On the rear panel of an outdoor trailer mover sits a charging socket, and next to it an unused 3.1 mm hole that must be closed against hose water; this piece closes it and faces the panel. The flat panel is 80 mm wide and 56 mm high. From the middle of its lower edge, the socket's 12 mm barrel is at 23 mm right and 15 mm up, with a 13.8 mm flange in front, and the unused hole is at 22.5 mm left and 15 mm up. A boss rises from the panel along an elliptical edge, centred 68.2 mm up, with half axes of 11.5 mm across and 47.5 mm upward. 1,200 a year are needed, and they will see sun and wiping.

One thin sheet can cover the unused hole and dress the panel together. I choose self-adhesive polycarbonate film 0.5 mm thick, which is stiff enough to span a 3.1 mm hole and thin enough to lie under the socket's flange. It must be a UV-stabilised grade with a hard coat, because plain polycarbonate yellows and turns brittle in the sun and scratches when wiped.

The film is 75 × 53 mm with 1 mm corner radii and starts 1.5 mm above the panel's lower edge, so it keeps about 2.5 mm from the sides and no edge is forced up a wall. One 12.2 mm hole passes the socket's barrel, and the 13.8 mm flange covers its rim. Over the unused hole the film is left whole. An elliptical notch, open at the top, clears the boss by 0.4 mm at the sides and 0.6 mm at its tip. Everything is a flat outline, so one die cuts it.

CAD program (build123d, mm):

```python
"""Rear film."""

import math
from build123d import *

PANEL_LOW, PANEL_TILT = (104, 32.5), 14  # height and depth of the panel's lower edge
AERIAL_R = 11.5
AERIAL_TIP_Z = 124
FILM_W, FILM_H, FILM_T, FILM_RISE = 75, 53, 0.5, 1.5
BUTTON_AT = (23, 15)
PANEL_HOLE = 12.2
holes = [(BUTTON_AT, PANEL_HOLE)]

boss_l = AERIAL_R / math.sin(math.radians(PANEL_TILT))
tip = (AERIAL_TIP_Z - PANEL_LOW[0]) / math.cos(math.radians(PANEL_TILT))
with BuildPart() as film:
    with BuildSketch():
        with Locations((0, FILM_RISE + FILM_H / 2)):
            RectangleRounded(FILM_W, FILM_H, 1)
        with Locations((0, tip + boss_l)):
            Ellipse(AERIAL_R + 0.4, boss_l + 0.6, mode=Mode.SUBTRACT)
        for at, d in holes:
            with Locations(at):
                Circle(d / 2, mode=Mode.SUBTRACT)
    extrude(amount=FILM_T)

result = film.part
```
